The generator swings on a pivot bolt to tighten its belt, and must then be locked. Design the piece that locks it to the hood.

From the pivot's axis, with x rearward and z up: the generator's ear has an M8 thread at 159 mm radius. It moves from 11 degrees behind the vertical to 8 degrees ahead of it. The generator's body is 110 mm in diameter, centred 80 mm from the pivot, and swings with it. The hood's nearest corner lies at x -105, z 28. From there its 3 mm sheet rises forward at 45 degrees, and this is the face to fix to.

The belt pulls with 300 N at the generator's shaft, 80 mm from the pivot. Engine vibration acts throughout. Yearly need: 150.

At the ear the belt's pull is 300 × 80/159 = 151 N, so shape matters more than strength. A 6 mm plate of S235, cut by laser, gives the M8 bolt a firm face to clamp on.

The slot is an arc of 159 mm radius about the pivot, 9 mm wide and 19 degrees long. The bolt can then be locked anywhere in the swing without forcing the ear. A band 26 mm wide surrounds it, which leaves 8.5 mm of steel on each side.

From the band an arm curves forward and down round the generator's body. With the generator at the forward end of its swing about 8 mm remain between them. The arm ends in a 40 mm edge cut to the hood's 45-degree slope. That edge starts 12 mm up the slope from the corner, so the weld stays off the bend.

CAD program (CadQuery, mm):

```python
"""Generator strap. x runs rearward and z up from the generator's shaft as it stands straight over the pivot, 80 mm above the pivot's axis."""

import math
import cadquery as cq

CLEAR = {3: 3.4, 4: 4.5, 5: 5.5, 6: 6.6, 8: 9, 10: 11, 12: 13, 16: 17, 20: 21}  # clearance holes
ROTOR_X = -286
ROTOR_Z = 210
HOOD = [(186, -40), (186, 115), (121, 180), (-49, 180), (-134, 118), (-177, 54), (-177, 18)]
GENERATOR_X = 5
GENERATOR_Z = 377
GENERATOR_FOOT = (0, -80)
GENERATOR_EAR = (0, 79)
GENERATOR_SWING = (11, 8)  # degrees rearward, toward the engine, and forward: the shaft can go 15 mm back, and so follows the engine, which slides back 12 mm to tighten its belts


def polar(r, angle, centre=(0, 0)):
    return (centre[0] + r * math.cos(math.radians(angle)), centre[1] + r * math.sin(math.radians(angle)))


def arc_slot(r, start, end, width, centre):
    """A round-ended slot along an arc, 6 mm thick about the XZ plane."""
    inner, outer, middle = r - width / 2, r + width / 2, (start + end) / 2
    return (
        cq.Workplane("XZ")
        .moveTo(*polar(outer, start, centre))
        .threePointArc(polar(outer, middle, centre), polar(outer, end, centre))
        .threePointArc(polar(width / 2, end + 90, polar(r, end, centre)), polar(inner, end, centre))
        .threePointArc(polar(inner, middle, centre), polar(inner, start, centre))
        .threePointArc(polar(width / 2, start - 90, polar(r, start, centre)), polar(outer, start, centre))
        .close()
        .extrude(3, both=True)
    )


r = math.dist(GENERATOR_EAR, GENERATOR_FOOT)
start, end = 90 - GENERATOR_SWING[0], 90 + GENERATOR_SWING[1]
knee = (ROTOR_X + HOOD[1][0] - GENERATOR_X, ROTOR_Z + HOOD[1][1] - GENERATOR_Z)
low, high = polar(r - 13, end + 6, GENERATOR_FOOT), polar(r + 13, end + 6, GENERATOR_FOOT)

arm = (
    cq.Workplane("XZ")
    .polyline([polar(12, 135, knee), (-92, 14), low, high, (-112, 36), polar(52, 135, knee)])
    .close()
    .extrude(3, both=True)
)
arm = arm.edges(cq.selectors.NearestToPointSelector((-92, 0, 14))).fillet(60)
arm = arm.edges(cq.selectors.NearestToPointSelector((-112, 0, 36))).fillet(80)

# its slot runs round the generator's foot
strap = (
    arc_slot(r, start, end + 6, 26, GENERATOR_FOOT)
    .union(arm)
    .cut(arc_slot(r, start, end, CLEAR[8], GENERATOR_FOOT))
)

result = strap
```
